Customers of a 600 V fuse holder can add signal switches that report whether its cover is shut. They go into an opening in the left side wall, and this piece holds them there. We need 4,000 a year.

Datum: x outward from the holder's centre, y rearward from the base's front, z from mid-height.
- Side wall: inner face at x 122; opening from y 0 to 89, z ±14.
- Chassis wall behind it: face at x 111.3, with two locating pads 1.5 mm high. One covers y 44 to 61, z -10 to 8; the other y 77 to 87, z -12.5 to -4.
- The front switch has a plunger up to 8 mm wide at z 0, between x 116 and 122. The cover's rim presses it from the front, and stands at y -3 when the cover is shut.
- Keep within z ±17, where air vents begin, and in front of a ledge at y 92.5.
- It carries only the switches, must not feed a flame, and is fitted before the side wall is screwed on.

Nothing here needs a screw, because the side wall can trap the piece against the chassis. I make it a tray 10.7 mm deep, which fills the gap between the two. Its rim reaches 2 mm past the opening above, below and behind, so it cannot come out through the wall.

Two windows in the floor fit over the chassis pads with 0.2 mm of play all round, and they fix its place. The floor is 1.5 mm thick, as high as the pads, so these end flush with it and the pockets keep 9.2 mm of depth.

Walls 2 mm thick divide the tray into four pockets. The front wall has a notch, through which the plunger must stand out more than 3 mm in front of the base to meet the cover's rim. Draft would narrow a notch 8 mm wide to 7.8 mm at the bottom, and a plunger 8 mm wide would jam there. So the notch is 8.7 mm wide at the rim and 6.3 mm deep, which leaves the plunger at least 0.2 mm on each side and below.

Plain pockets would let the switches slip out sideways, because they open outward and the wall's opening is as large as they are. So the upper and lower walls of each pocket have a springy tongue 6 mm wide, freed by 1 mm slits down to the floor, with a bead at its tip. The beads click over the switch's ends, which may be at most 7.8 mm deep there. The pockets suit switches 27.4 to 27.6 mm long. Beads 0.5 mm proud would catch these by only 0.2 to 0.3 mm at each end, so I make them 0.7 mm proud, which gives 0.4 to 0.5 mm. The tongues end 0.2 mm short of the rim, or the side wall would pinch them, and they stay within z ±17 as they bend.

The load is a few switches, so flame-retardant PA6 without glass is enough. It is injection moulded and parted at the rim, with 1 degree of draft on the pockets and slits. The beads are ramped both ways, so that they strip off the mould's core once its outer half has opened, and a switch can be pulled out again. Stripping strains the tongues' roots by about 3%, which PA6 without glass stands.

The part in CadQuery (millimetres):

```python
"""Left carrier. Black tray behind the side opening; its pockets are for signal switches, which are sold apart.

Here x is negative, since the piece is on the holder's left, and mid-height is at z = 220.
"""

import cadquery as cq

WALL = 2.5
PLAY = 0.2
HALF = 125
MID = 220
CHASSIS_HALF = 111.3
SIDE_IN = HALF - 3
BAY_Y, BAY_HALF = 89, 14
PLUNGER_W, PLUNGER_X = 8, 116
PLUNGER_ROOM, PLUNGER_SINK = 0.35, 0.3  # room on each side at the rim, and below
TONGUE_W, TONGUE_SLIT, TONGUE_SET = 6, 1, 0.2
BEAD, BEAD_H = 0.7, 1.2
BAY_POCKETS = ((2.5, 18), (20, 33), (35, 67), (69, BAY_Y))
BAY_PADS = ((44, 61, MID - 10, MID + 8), (77, 87, MID - 12.5, MID - 4))


def side(x):
    """Sketch plane in y and z."""
    return cq.Workplane("YZ", origin=(x, 0, 0))


def rect(plane, u0, u1, v0, v1, r=0):
    """A rectangle by its edges."""
    sketch = cq.Sketch().rect(abs(u1 - u0), abs(v1 - v0))
    if r:
        sketch = sketch.vertices().fillet(r).reset()
    return plane.center((u0 + u1) / 2, (v0 + v1) / 2).placeSketch(sketch)


def plunger_notch(hand):
    # through it the cover's rim presses a switch's plunger; the room allows for draft
    half = PLUNGER_W / 2 + PLUNGER_ROOM
    return rect(
        side(hand * SIDE_IN), 0, 2 * WALL, MID - half, MID + half
    ).extrude(hand * (PLUNGER_X - PLUNGER_SINK - SIDE_IN), taper=1)


def bead(hand, y, s):
    # at a tongue's tip, ramped both ways; s is 1 in the upper wall, -1 in the lower
    top, edge = SIDE_IN - TONGUE_SET, MID + s * BAY_HALF
    profile = ((0, -1), (0, 0.1), (BEAD_H / 2, BEAD), (BEAD_H, 0), (BEAD_H, -1))
    return (
        cq.Workplane("XZ", origin=(0, y, 0))
        .polyline([(hand * (top - depth), edge - s * out) for depth, out in profile])
        .close()
        .extrude(TONGUE_W / 2 + PLAY, both=True)  # the slits trim its ends
    )


hand = -1

carrier = rect(
    side(hand * SIDE_IN), 0.5, BAY_Y + 2, MID - BAY_HALF - 2, MID + BAY_HALF + 2
).extrude(hand * (CHASSIS_HALF - SIDE_IN), taper=1)

for y0, y1 in BAY_POCKETS:
    pocket = rect(side(hand * SIDE_IN), y0, y1, MID - BAY_HALF, MID + BAY_HALF, 1)
    carrier = carrier.cut(pocket.extrude(hand * (CHASSIS_HALF + 1.5 - SIDE_IN), taper=1))

carrier = carrier.cut(plunger_notch(hand))

for y0, y1 in BAY_POCKETS:  # springy tongues that keep the switches in
    y, reach = (y0 + y1) / 2, BAY_HALF + 3
    carrier = carrier.union(bead(hand, y, -1)).union(bead(hand, y, 1))
    for s in (-1, 1):  # each slit crosses the upper and the lower wall
        near, far = y + s * TONGUE_W / 2, y + s * (TONGUE_W / 2 + TONGUE_SLIT)
        slit = rect(side(hand * SIDE_IN), near, far, MID - reach, MID + reach)
        carrier = carrier.cut(slit.extrude(hand * (CHASSIS_HALF + 1.5 - SIDE_IN), taper=1))
    half = (TONGUE_W + TONGUE_SLIT) / 2
    gap = rect(side(hand * SIDE_IN), y - half, y + half, MID - reach, MID + reach)
    carrier = carrier.cut(gap.extrude(-hand * TONGUE_SET))  # clears the side wall

for y0, y1, z0, z1 in BAY_PADS:
    pad = rect(side(hand * CHASSIS_HALF), y0 - PLAY, y1 + PLAY, z0 - PLAY, z1 + PLAY)
    carrier = carrier.cut(pad.extrude(hand * 2))

result = carrier
```
